- Job: one of two equal parts, front and back, that join a robot's spine to its two arm mounts. 60 a year.
- Datum: the robot's centre line (x) and the underside of its foot (z).
- Spine: 100 mm square, top at z 602; M6 threads at x ±31, z 510, 550 and 585; 5 mm dowels at x ±31, z 530, in its back face only.
- Arm mounts: each has four M6 threads in a row centred at x ±200.9, z 558.2, at −42, −16, 16 and 42 mm along it, and, at the back only, 5 mm dowels at ±29. The row leans 25° from upright, its top inward.
- Arm base: a 98 mm round body stands on the mount's outer face, 10 mm beyond the row. It widens to 110 mm after another 19 mm.
- Cover: an M4 screw at x ±212, z 578.
- Neck plate: 136 mm round, on the spine's top; the beams pass under it.
- Load: 200 N m about the arm's axis, shared by the two.
- Slings must lift the 52.4 kg robot by them. Dry, indoors.

Two 8 mm plates against the spine lie 108 mm apart between their middles. The 200 N m reaches each plate as 200 / 0.108 = 1,850 N in its own plane, so a flat plate does the work. I cut it by laser from 8 mm 6061-T6, then slot, drill and tap it, and round the edges of the outer windows with a cutter from both faces.

- Depth: about 105 mm beside the spine. At the first window, 121 mm from the mount's row, bending is 1,850 × 121 / 12,500 mm³ = 18 MPa.
- Windows: 56 and 48 mm holes on each side save mass and leave at least 21 mm of plate above and below. The outer pair takes the slings. A square laser-cut edge can cut a loaded textile sling, so both edges of these windows are rounded to 3 mm. The slings also need protective sleeves there, long enough to cover the plate's top edge, which stays square.
- Ears: a small ear passes beside the arm base to reach the cover's M4 thread. It ends 18 mm past the mount's face, before the base widens.
- Dowels: of each pair one hole is round and the other a slot with 0.5 mm each way, so small errors of pitch don't jam it.
- The outline is the same left and right, so one part serves front and back.

CAD program (CadQuery, mm):

```python
"""Shoulder beam, drawn lying flat: y here is the brief's height z, and z runs outward from the face on the spine."""

import math
import cadquery as cq

SHOULDER = (297, 603)  # x and z of the point where J1 meets J2
SHOULDER_RISE = 25  # J1 above level
LARGE = dict(branch_z=66)
FIT = 0.02
BASE_BACK = -30
COVER_SCREW = (212, 578)
SPINE = dict(half=50, top=602, bolt_x=31, bolt_z=(510, 550, 585), dowel_z=530)
BEAM = 8
MOUNT = 20
MOUNT_BOLTS = (-42, -16, 16, 42)
MOUNT_DOWELS = (-29, 29)
DOWEL = (5, 12)
DOWEL_FLOAT = 0.5  # of each pair, one dowel locates in a round hole; the other only clocks, in a slot that gives so much each way toward the first
NECK_PLATE_R = 68
SLING_WINDOW, SLING_ROUND = (141, 549, 48), 3  # the outer window: x, z, diameter; radius of both its edges, which a sling bears on
CLEAR = {2: 2.4, 3: 3.4, 4: 4.5, 5: 5.5, 6: 6.6, 8: 9}


def eased(points):
    """An outline in which each corner that has a third number is chamfered by it."""
    out = []
    for k, (a, b, *chamfer_size) in enumerate(points):
        for other in (points[k - 1], points[(k + 1) % len(points)]) if chamfer_size else ():
            share = chamfer_size[0] / math.dist((a, b), other[:2])
            out.append((a + (other[0] - a) * share, b + (other[1] - b) * share))
        if not chamfer_size:
            out.append((a, b))
    return out


def on_mount(x, z):
    """A place (x, z) on the shoulder beam, from one in J1's frame."""
    rise = math.radians(SHOULDER_RISE)
    along = z - LARGE["branch_z"]
    return (SHOULDER[0] + along * math.cos(rise) + x * math.sin(rise),
            SHOULDER[1] + along * math.sin(rise) - x * math.cos(rise))


def both_sides(points):
    return [(side * x, z) for side in (1, -1) for x, z in points]


def beam_outline():
    half = SPINE["half"]
    right = [(half + 10, SPINE["bolt_z"][0] - 18), (*on_mount(half, BASE_BACK - MOUNT - 4), 4), (*on_mount(half, BASE_BACK), 3), on_mount(8, BASE_BACK), (*on_mount(-3, -12), 2),
             (*on_mount(-23, -12), 2), on_mount(-34, BASE_BACK), (*on_mount(-half, BASE_BACK), 3), (*on_mount(-half, BASE_BACK - MOUNT - 4), 3), (NECK_PLATE_R + 15, SPINE["top"] - 3)]
    return right + [(-x, *rest) for x, *rest in right[::-1]]


def beam_dowels():
    """The back beam alone places the mounts on the spine. The front beam is the same piece; it is only screwed on, so it closes no loop of dowels."""
    mount = [on_mount(x, BASE_BACK - MOUNT / 2) for x in MOUNT_DOWELS]
    return [[(side * SPINE["bolt_x"], SPINE["dowel_z"]) for side in (1, -1)], *([(side * x, z) for x, z in mount] for side in (1, -1))]


# The outer pair of windows takes the slings that lift the robot onto its stand, before the covers go on.
beam = (
    cq.Workplane("XY")
    .polyline(eased(beam_outline())).close()
    .extrude(BEAM)
    .faces(">Z").workplane(origin=(0, 0, BEAM))
    .pushPoints(both_sides([SLING_WINDOW[:2]])).circle(SLING_WINDOW[2] / 2).cutThruAll()
    .edges("%CIRCLE").fillet(SLING_ROUND)
)

spine_bolts = [(SPINE["bolt_x"], z) for z in SPINE["bolt_z"]]
mount_bolts = [on_mount(x, BASE_BACK - MOUNT / 2) for x in MOUNT_BOLTS]
beam = (
    beam.faces(">Z").workplane(origin=(0, 0, BEAM))
    .pushPoints(both_sides([(80, 548)])).circle(56 / 2).cutThruAll()
    .pushPoints(both_sides(spine_bolts + mount_bolts)).circle(CLEAR[6] / 2).cutThruAll()
    .pushPoints(both_sides([COVER_SCREW])).circle(4 / 2).cutThruAll()
    .pushPoints([a for a, _ in beam_dowels()]).circle(DOWEL[0] / 2).cutThruAll()
)

# a slot for the second dowel of each pair, pointing to the first
for a, b in beam_dowels():
    run = math.degrees(math.atan2(a[1] - b[1], a[0] - b[0]))
    width = DOWEL[0] + FIT
    beam = beam.pushPoints([b]).slot2D(2 * DOWEL_FLOAT + width, width, run).cutThruAll()

result = beam
```
